An operator console stands behind the electrical cabinet of a palletizing cart, and this part forms its front and two sides. Heights are from the floor plate it stands on: a 670 mm wide desk rests on top, its underside at 793 mm near the front and falling 12° to the rear, and a flat plate closes the back 228 mm behind the front face. The cabinet has no rear wall of its own; its foam seal, 538 mm wide and 522 mm high, presses on this part's front. Inside that seal hangs an equipment plate of about 6 kg with 5.5 mm holes 205 mm each side of the middle, at 120 and 410 mm, and a wire bundle must pass into the console above it. Indoor use with occasional splashes, 150 a year.

The seal needs one flat, unbroken face, and the desk needs support on three sides. One sheet folded to a U gives both, with no front corners to weld. I use 2.5 mm DC01, laser-cut and folded with a 2.5 mm inner radius, then painted. At 150 a year this needs no tooling.

The U is 670 mm wide and 228 mm deep. Its top edges are cut to the desk's 12°, so the sides drop from 793 mm to about 746 mm at the rear.

Four 7 mm holes take M5 rivet nuts for the equipment plate, because 2.5 mm of sheet holds too few turns of thread. The wires pass through one 30 mm hole, 150 mm off the middle and 460 mm up, above the plate and inside the seal; a grommet fits it. Outline and wire hole are broken by 0.3 mm on both faces for hands and cables.

The part in CadQuery (millimetres):

```python
"""Console wall, drawn where it stands in the cart: the floor plate's top is z = 155, the wall's front face is y = 462, and the cabinet lies toward -y."""

import math
import cadquery as cq

EDGE_BREAK = 0.3  # brushed off the cut edges of sheet and plate that lie open to the hand
FINGER_HOLE = 15  # on smaller holes the break isn't drawn
RIVET_NUT = {4: (6, 11), 5: (7, 13), 6: (9, 15), 8: (11, 19), 10: (13, 23)}  # hole, length

RUNNER_TOP = 140
PLINTH_T = 15
FLOOR_Z = RUNNER_TOP + PLINTH_T
SHEET = 2.5
CONSOLE_W = 670
CONSOLE_FRONT = 462
CONSOLE_REAR = 690
CONSOLE_TOP = 948
DESK_SLOPE = 12
DESK = cq.Workplane("XY", origin=(0, CONSOLE_FRONT + 2 * SHEET, CONSOLE_TOP)).transformed(rotate=(-DESK_SLOPE, 0, 0))  # the desk's underside; y runs down it
GEAR_FACE = cq.Workplane("XZ", origin=(0, CONSOLE_FRONT, 420))  # the switchgear hangs on the console's wall
GEAR_SPOTS = [(x, y) for x in (-205, 205) for y in (-145, 145)]
CONSOLE_WAY = (150, 195)

x = CONSOLE_W / 2

# Sheet bent with an inner radius of its thickness
wall = (
    cq.Workplane("XY", origin=(0, 0, FLOOR_Z))
    .moveTo(-x, CONSOLE_REAR)
    .lineTo(-x, CONSOLE_FRONT + 2 * SHEET)
    .tangentArcPoint((2 * SHEET, -2 * SHEET))
    .lineTo(x - 2 * SHEET, CONSOLE_FRONT)
    .tangentArcPoint((2 * SHEET, 2 * SHEET))
    .lineTo(x, CONSOLE_REAR)
    .lineTo(x - SHEET, CONSOLE_REAR)
    .lineTo(x - SHEET, CONSOLE_FRONT + 2 * SHEET)
    .tangentArcPoint((-SHEET, -SHEET))
    .lineTo(-x + 2 * SHEET, CONSOLE_FRONT + SHEET)
    .tangentArcPoint((-SHEET, SHEET))
    .lineTo(-x + SHEET, CONSOLE_REAR)
    .close()
    .extrude(CONSOLE_TOP - FLOOR_Z)
)

# The legs' tops follow the desk
wall = wall.cut(DESK.box(CONSOLE_W + 100, 600, 200, centered=(True, True, False)))

# The cable way and the holes for rivet nuts
wall = wall.cut(GEAR_FACE.pushPoints([CONSOLE_WAY]).circle(30 / 2).extrude(2 * SHEET, both=True))
wall = wall.cut(GEAR_FACE.pushPoints(GEAR_SPOTS).circle(RIVET_NUT[5][0] / 2).extrude(2 * SHEET, both=True))

# The outline and the cable way are broken on both faces of the sheet
result = (
    wall.edges("(%LINE and (not |Z)) or (|Z and >Y) or %CIRCLE")
    .filter(lambda edge: edge.Length() > math.pi * FINGER_HOLE)
    .chamfer(EDGE_BREAK)
)
```
